We need a curved body panel for a toy penguin's flank. Two meet at a strip to form one flank. This hand spreads to the left of the strip, seen from outside, and serves as the rear half on one side and the front half on the other.

Coordinates: u down from the top, v from the strip's face, w outward. Snap pins, 4.8 mm, cross from the strip at w=12, at u=20 and 52 or u=28 and 60, and grip a 3.2 mm wall. In the rear position two pins enter the top end at v=12 and 20, w=4, 8 deep. In the front position one comes outward from w=0 at u=12, v=36, 8 deep.

Behind the rear panel a servo reaches w=5.9, over u 36.6 to 72.4 and v up to 32.

Expect knocks on the free lower corner, and the robot's 8.5 N when lifted there. Indoors; 100,000 a year.

One shape has to serve both positions, so it carries all the holes: four in the spine, a row in the top end and one in a boss.

It is a shell of 1.2 mm ABS, injection moulded, 40 mm wide and bulging to w=15.7. It is 82 mm long at the spine and is cut back to 60 at the free edge, so it tapers like a body and leaves less corner to catch.

The spine is a wall about 3.1 mm thick, which the short pins snap through, with recesses for their lips. The top end is a block 7.1 mm long, so the lips of 8 mm pin ends come out behind it.

A knock on the free corner would flex a plain shell. A bead stiffens the thin edge, and a rib at u=36 carries the load across to the spine. Over the servo the rib starts at w=6.3, which leaves 0.4 mm.

The part in FreeCAD (millimetres):

```python
"""Flank panel mirrored. In the result x is u, y is -v and z is w; until the mirroring at the end, y is v."""

import math

import FreeCAD as App
import Part
from FreeCAD import Vector

PITCH = 8
HALF = PITCH / 2
SHY = 0.1  # every face stands this far back from its grid plane
BEAM = PITCH - 2 * SHY
BORE, COUNTERBORE, SEAT = 4.9, 6.5, 0.8  # pin hole; SEAT is the counterbore's depth
PIN_LIP = 5.6
THIN = HALF - SEAT  # a wall that the short end of a snap pin grips from behind
DRAFT, STEEP = 0.6, 1.5  # degrees, on every deep wall; more on bosses and in pockets
SLOPE = math.tan(math.radians(DRAFT))
CROWN, SKIN = 15.7, 1.2
FLANK_W, FLANK_LONG, FLANK_SHORT = 40, 82, 60
FLANK_BOSSES, FLANK_HOLES, FLANK_RIBS = (12,), (20, 28, 52, 60), (36,)
X, Y, Z = Vector(1, 0, 0), Vector(0, 1, 0), Vector(0, 0, 1)


def level(z):
    return lambda u, v: Vector(u, v, z)


def across_x(x):
    """A plane drawn in y and z."""
    return lambda u, v: Vector(x, u, v)


def across_y(y):
    """A plane drawn in x and z."""
    return lambda u, v: Vector(u, y, v)


def outline(plane, corners, radius=0):
    """A closed wire through the corners, rounded if a radius is given."""
    points = [plane(*corner) for corner in corners]
    if not radius:
        return Part.makePolygon(points + points[:1])
    arcs = []
    for before, point, after in zip(points[-1:] + points[:-1], points, points[1:] + points[:1]):
        a, b = (before - point).normalize(), (after - point).normalize()
        half_angle = a.getAngle(b) / 2
        run = radius / math.tan(half_angle)
        middle = point + (a + b).normalize() * (radius / math.sin(half_angle) - radius)
        arcs.append((point + a * run, middle, point + b * run))
    edges = []
    for arc, following in zip(arcs, arcs[1:] + arcs[:1]):
        edges.append(Part.Arc(*arc).toShape())
        edges.append(Part.LineSegment(arc[2], following[0]).toShape())
    return Part.Wire(edges)


def rect(u0, u1, v0, v1):
    return [(u0, v0), (u1, v0), (u1, v1), (u0, v1)]


def prism(plane, corners, run):
    return Part.Face(outline(plane, corners)).extrude(run)


def obround(plane, u0, u1, v, width=BEAM):
    r = width / 2
    return Part.Face(Part.Wire([
        Part.LineSegment(plane(u0, v - r), plane(u1, v - r)).toShape(),
        Part.Arc(plane(u1, v - r), plane(u1 + r, v), plane(u1, v + r)).toShape(),
        Part.LineSegment(plane(u1, v + r), plane(u0, v + r)).toShape(),
        Part.Arc(plane(u0, v + r), plane(u0 - r, v), plane(u0, v - r)).toShape(),
    ]))


def inset(corners, distance):
    """Moves every side of a counterclockwise polygon inwards."""
    moved = []
    for before, corner, after in zip(corners[-1:] + corners[:-1], corners, corners[1:] + corners[:1]):
        a = Vector(corner[0] - before[0], corner[1] - before[1], 0).normalize()
        b = Vector(after[0] - corner[0], after[1] - corner[1], 0).normalize()
        shift = (a + b) * (distance / (1 + a.dot(b)))
        moved.append((corner[0] - shift.y, corner[1] + shift.x))
    return moved


def drafted(start, end, corners, depth, draft=DRAFT, radius=0):
    """A body that narrows from its outline on the start plane to the end plane, depth away."""
    narrowing = depth * math.tan(math.radians(draft))
    small = outline(end, inset(corners, narrowing), radius - narrowing if radius else 0)
    return Part.makeLoft([outline(start, corners, radius), small], True, True)


def peg(d, depth, base, axis, draft=DRAFT):
    """A round body that narrows along its axis."""
    return Part.makeCone(d / 2, d / 2 - depth * math.tan(math.radians(draft)), depth, base, axis)


def pin_hole(centre):
    """A through hole along z, counterbored at both ends and narrowest where the core pins meet."""
    r, floor = COUNTERBORE / 2, HALF - SEAT
    cones = []
    for axis in (Z, Z * -1):
        cones.append(Part.makeCone(BORE / 2, BORE / 2 + SLOPE * floor, floor, centre, axis))
        cones.append(Part.makeCone(r - 0.03, r, SEAT + 0.05, centre + axis * floor, axis))
    return cones[0].multiFuse(cones[1:])


def socket_hole(y, depth):
    """A pin hole that goes along x from x = 0, counterbored at its mouth only."""
    r = COUNTERBORE / 2
    mouth = Part.makeCone(r, r - 0.04, SEAT + 0.3, Vector(-0.3, y, HALF), X)
    bore = Part.makeCone(BORE / 2 + SLOPE * depth, BORE / 2, depth - SEAT, Vector(SEAT, y, HALF), X)
    return mouth.fuse(bore)


def dome(x, width, inset, spine, foot):
    """A curved panel's section, that far under its outer face: from y = spine to the thin edge, down to z = foot."""
    plane = across_x(x)
    r, run, rise = BEAM / 2, width - PITCH, CROWN - HALF
    sweep = (run**2 + rise**2 - r**2) / (2 * (rise - r))
    lean = math.asin(run / (sweep - r))
    top, edge = CROWN - inset, width - SHY - inset

    def on_sweep(angle):
        return plane(HALF + (sweep - inset) * math.sin(angle), CROWN - sweep + (sweep - inset) * math.cos(angle))

    def on_edge(angle):
        return plane(width - HALF + (r - inset) * math.sin(angle), HALF + (r - inset) * math.cos(angle))

    joint = on_edge(lean)
    start = [(edge, HALF), (edge, foot)] if foot < HALF else [(edge, HALF)]
    if inset:
        corners = start + [(spine - SLOPE * (top - foot), foot), (spine, top), (HALF, top)]
        edges = Part.makePolygon([plane(*corner) for corner in corners]).Edges
    else:
        round_r = 1.2
        back = round_r * (1 - math.sqrt(0.5))
        corners = start + [(spine, foot), (spine, top - round_r)]
        edges = Part.makePolygon([plane(*corner) for corner in corners]).Edges
        edges.append(Part.Arc(plane(spine, top - round_r), plane(spine + back, top - back), plane(spine + round_r, top)).toShape())
        edges.append(Part.LineSegment(plane(spine + round_r, top), plane(HALF, top)).toShape())
    edges.append(Part.Arc(plane(HALF, top), on_sweep(lean / 2), joint).toShape())
    edges.append(Part.Arc(joint, on_edge((lean + math.pi / 2) / 2), plane(edge, HALF)).toShape())
    return Part.Face(Part.Wire(edges))


def curved_panel(width, long, short, bosses, holes, ribs=()):
    end, row, edge = PITCH - SEAT, PITCH + HALF, width - HALF
    panel = dome(SHY, width, 0, SHY, HALF).extrude(X * long)
    panel = panel.cut(dome(0, width, SKIN, THIN, 0).extrude(X * (long + 1)))
    panel = panel.cut(prism(across_y(-1), [(0, 0), (long + 1, 0), (long + 1, 13), (long - 3, 13), (long - 10, PITCH + SHY), (0, PITCH + SHY)], Y * (1 + THIN)))

    # the end block, with pin holes along the panel
    block = dome(SHY, width, SKIN / 2, 1, HALF).extrude(X * PITCH)
    block = block.fuse(obround(across_x(SHY), HALF, edge, HALF).extrude(X * PITCH))
    block = block.fuse(prism(across_x(SHY), rect(SHY, 2, HALF, PITCH + 1), X * PITCH))
    block = block.cut(prism(across_y(-1), [(end - 0.05, 0), (2 * PITCH, 0), (2 * PITCH, CROWN), (end + 0.15, CROWN)], Y * (width + 2)))
    panel = panel.fuse(block)
    for y in range(int(HALF), width - PITCH, PITCH):
        panel = panel.cut(socket_hole(y, end + 0.1))
    panel = panel.cut(socket_hole(edge, end - 1.2))
    panel = panel.cut(peg(BORE, end - 1.2, Vector(0, HALF + 0.2, row - 0.3), X))
    pocket = [(PITCH, PITCH + 0.3), (0.68 * width, PITCH + 0.3), (PITCH, CROWN - 1.6)]
    panel = panel.cut(drafted(across_x(0), across_x(end - 1.2), pocket, end - 1.2, radius=0.6))

    # along the thin edge
    core = dome(0, width, SKIN / 2, 1, 0).extrude(X * long)
    bead = drafted(level(PITCH), level(HALF), rect(end - 1, short - 1, width - 2.5, width), HALF, STEEP)
    panel = panel.fuse(bead.common(core))

    for x in ribs:
        # takes a knock on the free corner to the spine, and clears the hip servo
        corners = [(x + s * w, y) for s in (1, -1) for w, y in [(1.7, 1), (1.7, HALF), (0.85, row), (0.85, width)][::s]]
        rib = drafted(level(CROWN), level(HALF), corners, CROWN - HALF).common(core)
        rib = rib.cut(prism(across_x(x - 2), [(0, 0), (edge, 0), (edge - 3.5, 6.3), (PITCH, 6.3), (THIN - 0.5, PITCH + 0.3), (0, PITCH + 0.3)], X * 4))
        panel = panel.fuse(rib)

    for x in bosses:
        crown, centre = Vector(x, edge, CROWN), Vector(x, edge, HALF)
        cup = peg(PITCH + 3.8, CROWN - PITCH + SKIN, crown, Z * -1, STEEP).common(core)
        panel = panel.fuse(cup)
        for axis in (Z, Z * -1):
            panel = panel.fuse(peg(BEAM + 0.6, BEAM / 2, centre, axis, STEEP))
        panel = panel.cut(peg(PITCH + 1, CROWN - PITCH + SHY, crown, Z * -1, STEEP))
        panel = panel.cut(pin_hole(centre))

    for x in holes:
        panel = panel.cut(Part.makeCylinder(BORE / 2, THIN, Vector(x, 0, row), Y))
        panel = panel.cut(Part.makeCylinder(PIN_LIP / 2 + 0.1, 1, Vector(x, THIN, row), Y))
    panel = panel.cut(prism(level(-1), [(long - 1.5, -1), (long, 2), (long, 5), (short, width), (short, width + 1), (long + 2, width + 1), (long + 2, -1)], Z * (CROWN + 2)))
    return panel.removeSplitter()


piece = curved_panel(FLANK_W, FLANK_LONG, FLANK_SHORT, FLANK_BOSSES, FLANK_HOLES, ribs=FLANK_RIBS)

result = piece.mirror(Vector(0, 0, 0), Y)
Part.show(result)
```
